Two corrugated conduits with hoses and signal leads pass below a frame's right side arm and need a fixed point there. One a unit, 40 a year.

Datum is the midpoint between two M8 bolts on the arm's inner face, one 20 mm above and one 20 mm below it. The bolts already hold another part outside and have thread to spare for about 3 mm more. The arm's inner face is flat down to 29 mm below the datum, then curves away outward; its lower edge is 41 mm below.

The conduits' twin clamp is bought: a block 50 high and 16 wide, held by one M4 screw through its middle with a nut behind. Its middle belongs 69 mm below the datum and 20 mm toward the column. Expect pulls of 50 N in any direction. Acid mist is present.

The fixed point lies straight below a flat face, so a flat plate reaches it without a fold. I laser-cut it from 2.5 mm 316, which stands the mist and fits the bolts' spare length.

The upper part is 24 mm wide with two 9 mm holes, and shares the bolts that are there. Lower down, still on the arm, the plate widens to 46 mm, offset toward the column, to back the clamp. The M4 hole lies 28 mm below the arm's edge, so its nut is free behind. A second 4.5 mm hole sits 8 mm lower.

A 50 N pull square to the plate and away from the arm gets no support from the flat face. It bends the plate hardest at the lower M8 hole, 49 mm above the clamp's middle, with 2.45 N m. On the 15 × 2.5 mm that the hole leaves of the 24 mm width, that is 157 MPa. 316 yields at about 205 MPa, so the plate holds, with a factor of 1.3. At the bottom the plate ends in a foot 74 mm wide and 33 high. The square corners are rounded.

CAD program (CadQuery, mm):

```python
"""Tie plate."""

import cadquery as cq

CLEARANCE = {4: 4.5, 5: 5.5, 6: 6.6, 8: 9, 10: 11}
CLAMP_BOLT_Z = 20
BRACKET_T = 2.5
BOTH = (-1, 1)
TIE_HOLES = [(20, -69), (20, -77)]

# y, z; a third number rounds that corner
OUTLINE = [(-12, 30, 4), (12, 30, 4), (12, -26, 4), (41, -26, 4), (41, -88, 2), (55, -88, 3), (55, -121, 3), (-19, -121, 3), (-19, -88, 3), (-5, -88, 2), (-5, -36), (-12, -30)]

plate = cq.Workplane("YZ").polyline([p[:2] for p in OUTLINE]).close().extrude(-BRACKET_T)
for y, z, radius in (p for p in OUTLINE if len(p) == 3):
    plate = plate.edges(cq.selectors.NearestToPointSelector((-BRACKET_T / 2, y, z))).fillet(radius)

plate = (
    plate.faces(">X")
    .workplane(origin=(0, 0, 0))
    .pushPoints([(0, s * CLAMP_BOLT_Z) for s in BOTH])
    .hole(CLEARANCE[8])
    .pushPoints(TIE_HOLES)
    .hole(CLEARANCE[4])
)

result = plate
```
